- Platform for a satellite receiver on top of a drone's mast.
- Datum: the receiver's underside, level. The receiver is a 64 mm disc, 14 mm high and 45 g, with a 3 mm chamfer round its lower edge. It has no screw holes and is stuck on with adhesive tape. Its lead leaves at the chamfer.
- The mast is a 12 mm aluminium rod. Its top is 5 mm below the datum and has an M4 thread, 9 mm deep.
- The receiver holds a compass, so magnetic steel is unwelcome close by.
- It sees motor vibration, 3 g landings, sun and a daily hosing.
- Quantity: 2,000 a year.

Tape needs a flat face, and the compass wants no magnetic metal near it. A moulded disc in PA6-GF30 meets both.

The receiver's flat underside is 58 mm across inside its chamfer. The disc is 56 mm, so the tape gets nearly all of that area and the lead at the edge stays free. It is 2.5 mm thick, which is plenty for 45 g.

In the middle a hub goes down over the mast. The rod stops 5 mm below the top face, and a skirt reaches 3 mm further round it to centre the disc. A single M4 countersunk screw holds it, with its head just below the surface so that the receiver lies flat. The screw sits right under the compass, so it must be A2 stainless steel (304), not the usual hardened steel, which is magnetic. The countersink is moulded in, and the whole piece leaves the tool in one direction, with no drilling afterwards.

CAD program (FreeCAD, mm):

```python
"""Mast dish."""

import math
import FreeCAD as App
import Part
from FreeCAD import Vector

CLEAR = {3: 3.4, 4: 4.5, 5: 5.5, 6: 6.6}
MAST_D = 12
DISH_D = 56
DISH_T = 2.5
DISH_HUB = 5
Z = Vector(0, 0, 1)


def lean(angle, length=1):
    return length * math.tan(math.radians(angle))


def peg(at, way, d, length, draft=0):
    """A round boss or hole that starts with diameter d and narrows by its draft."""
    if draft:
        return Part.makeCone(d / 2, d / 2 - lean(draft, length), length, at, way)
    return Part.makeCylinder(d / 2, length, at, way)


def ring_section(*points):
    """A closed profile of (radius, z), to be revolved about Z."""
    corners = [Vector(r, 0, z) for r, z in points]
    return Part.Face(Part.makePolygon(corners + corners[:1]))


def countersink(at, way):
    """For an M4 screw to ISO 10642."""
    return [peg(at, way, 9.2, (9.2 - CLEAR[4]) / 2, 45), peg(at, way, CLEAR[4], 8)]


def make_mast_dish():
    section = ring_section((0, 0), (0, -DISH_HUB), (MAST_D / 2 + 0.1, -DISH_HUB), (MAST_D / 2 + 0.2, -DISH_HUB - 3), (MAST_D / 2 + 2, -DISH_HUB - 3),
                           (MAST_D / 2 + 2.5, -DISH_T), (DISH_D / 2, -DISH_T), (DISH_D / 2, 0))
    dish = section.revolve(Vector(0, 0, 0), Z, 360)
    for tool in countersink(Vector(0, 0, 0), -Z):
        dish = dish.cut(tool)
    return dish.removeSplitter()


result = make_mast_dish()
Part.show(result)
```
